- The foot of an electric strut: it holds the lifting screw's bearings and hangs the strut on two trunnions.
- Datum: where screw axis and trunnion axis cross.
- Belt case below, top face at −31. Barrel above, 75 mm square, foot at +31. Four M8 screws on a 56.5 mm square run from case to barrel.
- Two bearings, 15 × 35 × 11, stand from +5 to +27. A bolted cap on four M5 screws, 48 mm circle, holds them from above. A 25 mm lock nut sits directly below them and is fitted from below.
- Trunnions: 25 mm spigots 10 long; flange seats 90 apart; two M8 each, 43 apart vertically. Their bearings stand 158 apart.
- A motor stands 60 mm to one side. An M6 bolt pushes it away, 21 below the datum, to tighten the belt.
- Loads: 3.8 kN along the screw; 1 kN sideways, 1,171 mm up. 360 a year.

Everything in the strut's foot meets here, so one solid block keeps the axes square. I mill it from 6061-T6, 75 × 90 × 62 mm, in five set-ups and anodise it. At 360 a year a casting would still need all these faces machined.

The bearings drop in from above onto a 6 mm lip. Its 29 mm opening lets the lock nut turn inside it, and a 36 mm recess below gives the spanner room. The lip carries 3.8 kN over π × 35 × 6 = 660 mm², about 6 MPa in shear. The 35 mm seat continues 4 mm above the bearings to centre the cap.

The side load puts 7.4 kN on each trunnion, which tries to lever its flange off. The spigot bores take the shear, and the M8 threads are 17 mm deep, over two diameters, because they are cut in aluminium.

The M6 jack thread is in the face towards the motor.

CAD program (build123d, mm):

```python
"""Bearing block. Origin: the middle of its underside, 31 below the datum. Names ending in _Z are heights above the floor."""

import math
from build123d import *

PIVOT_Z = 239  # trunnion axis
CASE_Z = 156
CASE_H = 52
BLOCK_Z, BLOCK_H, BLOCK_W = CASE_Z + CASE_H, 62, 90
BEARING_D = 35
BEARING_Z = 244
BLOCK_LIP_D, BLOCK_LIP, BLOCK_RECESS = 29, 6, 36
JACK_Z, JACK_TAP = BLOCK_Z + 10, 14  # a bolt pushes the motor away and holds the belt tight
BARREL = 75
PORT_PITCH = 56.5
CAP_PCD = 48
TRUNNION_D = 25
TRUNNION_SPIGOT = 10
TRUNNION_BOLTS = 43
CLEARANCE = {3: 3.4, 4: 4.5, 5: 5.5, 6: 6.6, 8: 9, 10: 11, 12: 13.5}
COARSE = {3: 0.5, 4: 0.7, 5: 0.8, 6: 1, 8: 1.25, 10: 1.5, 12: 1.75, 20: 2.5}
LOW = (Align.CENTER, Align.CENTER, Align.MIN)
HIGH = (Align.CENTER, Align.CENTER, Align.MAX)


def sin(degrees):
    return math.sin(math.radians(degrees))


def cos(degrees):
    return math.cos(math.radians(degrees))


def tan(degrees):
    return math.tan(math.radians(degrees))


def polar(radius, angle):
    return radius * cos(angle), radius * sin(angle)


def ring_of(diameter, count, first=0):
    return [polar(diameter / 2, first + 360 * k / count) for k in range(count)]


def square_of(across, along=None):
    return [(x * across / 2, y * (along or across) / 2) for x in (-1, 1) for y in (-1, 1)]


def facing(at, way):
    """A place whose z points along way: the seat of a screw, a nut or a gland."""
    return Plane(at, z_dir=way).location


def outline(*corners):
    """A polygon; a corner with a third figure is rounded to that radius."""
    with BuildSketch() as sketch:
        with BuildLine():
            Polyline(*[c[:2] for c in corners], close=True)
        make_face()
        for x, y, radius in [c for c in corners if len(c) == 3]:
            fillet(sketch.vertices().sort_by_distance((x, y, 0))[0], radius)
    return sketch.sketch


PORTS = square_of(PORT_PITCH)
CAP_HOLES = ring_of(CAP_PCD, 4, 45)
CAP_TAP = 14
TRUNNION_TAP = 17


def blind_hole(size, thread):
    """A tapped hole below z = 0: the thread at its major diameter, the drill three pitches deeper, and its point."""
    core = size - COARSE[size]
    depth = thread + 3 * COARSE[size]
    with BuildPart() as hole:
        revolve(Plane.XZ * outline((0, 0), (0, -depth - core / 2 * tan(20)), (core / 2, -depth), (core / 2, -thread), (size / 2, -thread), (size / 2, 0)), Axis.Z)
    return hole.part


BLOCK_SEAT = BEARING_Z - BLOCK_Z
BLOCK_PIVOT = PIVOT_Z - BLOCK_Z

with BuildPart() as block:
    Box(BARREL, BLOCK_W, BLOCK_H, align=LOW)
    bore = outline((0, 0), (BLOCK_RECESS / 2, 0), (BLOCK_RECESS / 2, BLOCK_SEAT - BLOCK_LIP), (BLOCK_LIP_D / 2, BLOCK_SEAT - BLOCK_LIP), (BLOCK_LIP_D / 2, BLOCK_SEAT),
                   (BEARING_D / 2, BLOCK_SEAT), (BEARING_D / 2, BLOCK_H - 0.5), (BEARING_D / 2 + 0.5, BLOCK_H), (0, BLOCK_H))
    revolve(Plane.XZ * bore, Axis.Z, mode=Mode.SUBTRACT)
    with Locations(*PORTS):
        Hole(CLEARANCE[8] / 2)
    with Locations(*[(x, y, BLOCK_H) for x, y in CAP_HOLES]):
        add(blind_hole(5, CAP_TAP), mode=Mode.SUBTRACT)
    with Locations(facing((-BARREL / 2, 0, JACK_Z - BLOCK_Z), (-1, 0, 0))):
        add(blind_hole(6, JACK_TAP), mode=Mode.SUBTRACT)
    for s in (-1, 1):
        with Locations(facing((0, s * BLOCK_W / 2, BLOCK_PIVOT), (0, s, 0))):
            Cylinder(TRUNNION_D / 2, TRUNNION_SPIGOT + 1, align=HIGH, mode=Mode.SUBTRACT)
            Cone(TRUNNION_D / 2, TRUNNION_D / 2 + 0.5, 0.5, align=HIGH, mode=Mode.SUBTRACT)
        with Locations(*[facing((0, s * BLOCK_W / 2, BLOCK_PIVOT + up * TRUNNION_BOLTS / 2), (0, s, 0)) for up in (-1, 1)]):
            add(blind_hole(8, TRUNNION_TAP), mode=Mode.SUBTRACT)

result = block.part
```
